A cleaning robot rolls on two driven wheels, each 70 mm in diameter and 18 mm wide with its soft tyre. This part carries the tyre on the axle.

Distances run along the axle from the outboard shoulder of its hexagon:
- The hexagon is 5 mm across flats and runs 6 mm inboard. Its end has an M3 thread for one screw, driven from inboard.
- The middle of the tyre is 0.5 mm inboard.
- A fixed bearing boss, 14.4 mm in diameter, comes from outboard and ends 0.3 mm short of the shoulder.
- The gear case's flat face is 9.5 mm outboard.

Each wheel carries 19 N and up to 0.5 N m, both ways. Hair and grit must not find an easy way to the bearing. The tyre must never creep on its seat, and a repairer must be able to take the wheel off its axle with a screwdriver. Quantity: 200,000 a year.

The hub is a cup, open toward the gear case. The bearing boss reaches into it, so the load stays close to the bearing and dirt must go round the rim to reach it.

It is injection moulded in ABS, and the TPE tyre is then moulded over the rim, which bonds it against creep. The rim has a 29 mm radius, leaving 6 mm for the tyre, and is 18 mm wide. It stops 1 mm from the gear case.

Rim and web are 2.4 mm thick. Six ribs, 1.6 mm thick, tie the 10.6 mm centre boss to the rim. They end 0.8 mm short of the bearing boss.

The socket is 5.1 mm across flats and 6 mm deep. If half of each flat bears, 0.5 N m gives about 13 MPa, which ABS can take. The M3 screw clamps a 1.5 mm floor against the axle's end, from a 7 mm recess in the inboard face.

The model, in CadQuery:

```python
"""Wheel hub. z runs outboard along the axle from the gear case's flat face; the hexagon's shoulder is at z = -9.5."""

import math
import cadquery as cq

WALL = 2.4
DRAFT = 0.6
TRACK = 235
WHEEL_W = 18
RIM_R = 29
ARM_X = TRACK / 2 + WHEEL_W / 2 + 1  # inner face of the gear case
AXLE_HEX = 5
AXLE_TIP = -15.5
AXLE_SHOULDER = -9.5

WHEEL_MID = TRACK / 2 - ARM_X
HUB_SEAT = AXLE_TIP - 1.5

back, mouth = WHEEL_MID - WHEEL_W / 2, WHEEL_MID + WHEEL_W / 2
floor = back + WALL
slope = math.tan(math.radians(DRAFT))
rim_edge = RIM_R - slope * WHEEL_W / 2
bore = RIM_R - WALL
boss = 10.6 / 2
rib_start, rib_end = 4, RIM_R - 1.5
hex_r = (AXLE_HEX + 0.1) / 2 / math.cos(math.pi / 6)  # to a corner


def level(z):
    return cq.Workplane("XY", origin=(0, 0, z))


# rim, web and boss
hub = (
    cq.Workplane("XZ")
    .polyline(
        [
            (0, back),
            (rim_edge, back),
            (RIM_R, WHEEL_MID),
            (rim_edge, mouth),
            (bore, mouth),
            (bore - slope * (mouth - floor), floor),
            (boss, floor),
            (boss - slope * (AXLE_SHOULDER - floor), AXLE_SHOULDER),
            (0, AXLE_SHOULDER),
        ]
    )
    .close()
    .revolve(360, (0, 0), (0, 1))
)

# ribs
hub = hub.union(
    level(floor)
    .polarArray((rib_start + rib_end) / 2, 0, 360, 6)
    .rect(rib_end - rib_start, 1.6)
    .extrude(AXLE_SHOULDER - 0.5 - floor, taper=DRAFT)
)

# axle hexagon, with a corner on +x
corners = [
    (hex_r * math.cos(math.radians(a)), hex_r * math.sin(math.radians(a)))
    for a in range(0, 360, 60)
]
hub = hub.cut(
    level(AXLE_SHOULDER).polyline(corners).close().extrude(AXLE_TIP - AXLE_SHOULDER)
)

# screw head recess and screw hole
hub = hub.cut(level(back).circle(7 / 2).extrude(HUB_SEAT - back))
hub = hub.cut(level(HUB_SEAT).circle(3.3 / 2).extrude(AXLE_TIP - HUB_SEAT))

result = hub
```
